Hydrofluoric acid, peroxide or ammonia water, 20 l/min at 6 bar, passes upward through three air-operated valves a box, whose bodies (120 a year) may bring no metal into it. From the crossing of tube and valve axes, a 19.05 mm PFA tube is fused in 35 mm below, a 3/4 inch flare joint (1-20 UNEF) has its nose 81 mm above, and a plate 19 mm behind holds the body by M4 screws at ±24 mm across and ±27 mm up. In front, a 19 mm plug shuts at 15 mm and lifts 4 mm; its 55.8 mm rim rests at 24 mm, with a tongue 2.05 mm wide and 1.8 mm high on a 51 mm circle; the actuator's 63.9 mm nose stops at 27.5 mm and passes leaks round itself from 29 mm; an M80 × 2 ring grips from 32 to 42 mm, and a 3 mm key pin reaches back to 38.5 mm, 35.5 mm to the right.

Fusing to a PFA tube settles the material, and 120 a year don't pay for a mould. The body is milled from block, with its outlet and threaded collar turned, so every way is a straight bore or pocket.

Liquid enters from below, passes forward through a 15 mm seat and leaves the 46 mm chamber by a 10 × 18 mm slot above it. There it runs at 333 cm³/s / 158 mm² = 2.1 m/s. The inlet bore ends 1 mm past the middle and the outlet bore 15.5 mm above it, so they meet only through the seat. The seat's land stands 2 mm above the chamber's floor.

A groove takes the rim's tongue, and a step at 27.5 mm stops the actuator. Liquid pushes the actuator off with 0.6 × π × 48² / 4 = 1,090 N. The collar's neck, 76 mm outside and 64 mm inside, carries that at 0.8 MPa.

A 2 mm hole through the neck points down and shows a split diaphragm. A 3.2 mm hole takes the key pin.

CAD program (CadQuery, mm):

```python
"""Air valve body. The origin is the crossing of tube and valve axes; x points right, y up and z to the front."""

import cadquery as cq

LINE_Y = 170  # depth of the tube's axis behind the box's front, not a height
PANEL_Y = 195  # the same for the panel on which the plate lies
# 3/4 inch PFA tube
FLARE_TUBE, FLARE_BORE = 19.05, 16
FLARE_NOSE, FLARE_NOSE_L = 20.5, 9
FLARE_THREAD, FLARE_THREAD_L = 25.4, 12  # 1-20 UNEF
FLARE_NECK = 23.5
NOSE_CHAMFER = 1.5
SOCKET_L, FUSION_FIT = 6, 0.1  # the inlet tube is fused into a socket in the body's underside, which is so much tighter
OUTLET_TIP = 81
BASE_Z, BASE_T = LINE_Y - PANEL_Y, 6
BODY_BACK = BASE_Z + BASE_T
BASE_TAP = 15
RIM_Z = 26  # dry side of the diaphragm's rim
SEAT_BORE = 15
SEAT_D = 19
SEAT_Z = 15
CHAMBER_D = 46
CHAMBER_Z = 13
PASSAGE_AT, PASSAGE_W, PASSAGE_L = 17.5, 10, 18  # from the chamber back to the outlet
BORE_FLOOR, OUTLET_BORE_END, SEAT_BORE_END = -FLARE_BORE / 2 - 1, PASSAGE_AT - 2, 1  # the ways end so far behind, short of and past the valve's middle
DIAPHRAGM_D, RIM_T, TONGUE_D, TONGUE_W, TONGUE_H = 56, 2, 51, 2, 2
RIM_RING_H = 1.5  # room for an O-ring between the rim and the actuator
CLAMP_SEAT_Z = RIM_Z + RIM_RING_H  # the actuator's nose stops on this step, which sets the squeeze of rim and O-ring
AIR_BODY_W, AIR_BODY_H, AIR_BODY_R, AIR_BODY_TOP = 68, 82, 8, 22
AIR_BOLTS = [(x, y) for y in (27, -27) for x in (-24, 24)]  # base to body
COLLAR_NECK = 76
COLLAR_THREAD = 80
COLLAR_BORE = 64
COLLAR_Z = 32
COLLAR_TOP = 42
WEEP_D = 2
WEEP_Z = 30
WEEP_L = 10
KEY_AT = 35.5
KEY_Z = 38.5
KEY_HOLE = 3.2


def revolved(plane, *points):
    """A closed outline of radii and heights, revolved about the plane's y axis."""
    return cq.Workplane(plane).polyline(points).close().revolve(360, (0, 0, 0), (0, 1, 0))


def flare_port():
    """Neck, thread and nose of the male flare port on the outlet, not yet bored."""
    root = AIR_BODY_H / 2
    start = OUTLET_TIP - FLARE_NOSE_L
    end = start - FLARE_THREAD_L
    return revolved("XY", (0, OUTLET_TIP), (FLARE_NOSE / 2 - NOSE_CHAMFER, OUTLET_TIP),
                    (FLARE_NOSE / 2, OUTLET_TIP - NOSE_CHAMFER), (FLARE_NOSE / 2, start),
                    (FLARE_THREAD / 2 - 1, start), (FLARE_THREAD / 2, start - 1), (FLARE_THREAD / 2, end),
                    (FLARE_NECK / 2, end), (FLARE_NECK / 2, root), (0, root))


def fusion_socket():
    """The room of the inlet tube in the body's underside, and of the way that goes on to the seat bore."""
    side = cq.Workplane("XZ", origin=(0, -AIR_BODY_H / 2, 0))
    shank = side.circle((FLARE_TUBE - FUSION_FIT) / 2).extrude(-SOCKET_L)
    way = side.circle(FLARE_BORE / 2).extrude(-(AIR_BODY_H / 2 + SEAT_BORE_END), combine=False)
    return shank.union(way)


def valve_chamber():
    """The room in a body: seat bore, chamber round the raised seat, rim groove, and the passage to the outlet."""
    rim, groove = RIM_Z - RIM_T, RIM_Z - RIM_T - TONGUE_H
    inner, outer = (TONGUE_D - TONGUE_W) / 2, (TONGUE_D + TONGUE_W) / 2
    room = revolved("XZ", (0, BORE_FLOOR), (SEAT_BORE / 2, BORE_FLOOR), (SEAT_BORE / 2, SEAT_Z), (SEAT_D / 2, SEAT_Z),
                    (SEAT_D / 2, CHAMBER_Z), (CHAMBER_D / 2, CHAMBER_Z), (CHAMBER_D / 2, rim), (inner, rim), (inner, groove),
                    (outer, groove), (outer, rim), (DIAPHRAGM_D / 2, rim), (DIAPHRAGM_D / 2, CLAMP_SEAT_Z), (0, CLAMP_SEAT_Z))
    passage = (
        cq.Workplane("XY", origin=(0, PASSAGE_AT, CHAMBER_Z))
        .slot2D(PASSAGE_L, PASSAGE_W)
        .extrude(BORE_FLOOR - CHAMBER_Z)
    )
    return room.union(passage)


body = (
    cq.Workplane("XY", origin=(0, 0, BODY_BACK))
    .rect(AIR_BODY_W, AIR_BODY_H)
    .extrude(AIR_BODY_TOP - BODY_BACK)
    .edges("|Z")
    .fillet(AIR_BODY_R)
)
collar = revolved("XZ", (0, AIR_BODY_TOP), (COLLAR_NECK / 2, AIR_BODY_TOP), (COLLAR_NECK / 2, COLLAR_Z), (COLLAR_THREAD / 2, COLLAR_Z),
                  (COLLAR_THREAD / 2, COLLAR_TOP - 1), (COLLAR_THREAD / 2 - 1, COLLAR_TOP), (COLLAR_BORE / 2, COLLAR_TOP),
                  (COLLAR_BORE / 2, CLAMP_SEAT_Z), (0, CLAMP_SEAT_Z))
outlet_bore = cq.Workplane("XZ", origin=(0, OUTLET_TIP, 0)).circle(FLARE_BORE / 2).extrude(OUTLET_TIP - OUTLET_BORE_END)
weep = cq.Workplane("XZ", origin=(0, -COLLAR_NECK / 2, WEEP_Z)).circle(WEEP_D / 2).extrude(-WEEP_L)
key_hole = cq.Workplane("XY", origin=(KEY_AT, 0, COLLAR_TOP)).circle(KEY_HOLE / 2).extrude(-(COLLAR_TOP - KEY_Z + 1))
taps = cq.Workplane("XY", origin=(0, 0, BODY_BACK)).pushPoints(AIR_BOLTS).circle(4 / 2).extrude(BASE_TAP)

result = (
    body.union(collar)
    .union(flare_port())
    .cut(outlet_bore)
    .cut(fusion_socket())
    .cut(valve_chamber())
    .cut(weep)
    .cut(key_hole)
    .cut(taps)
)
```
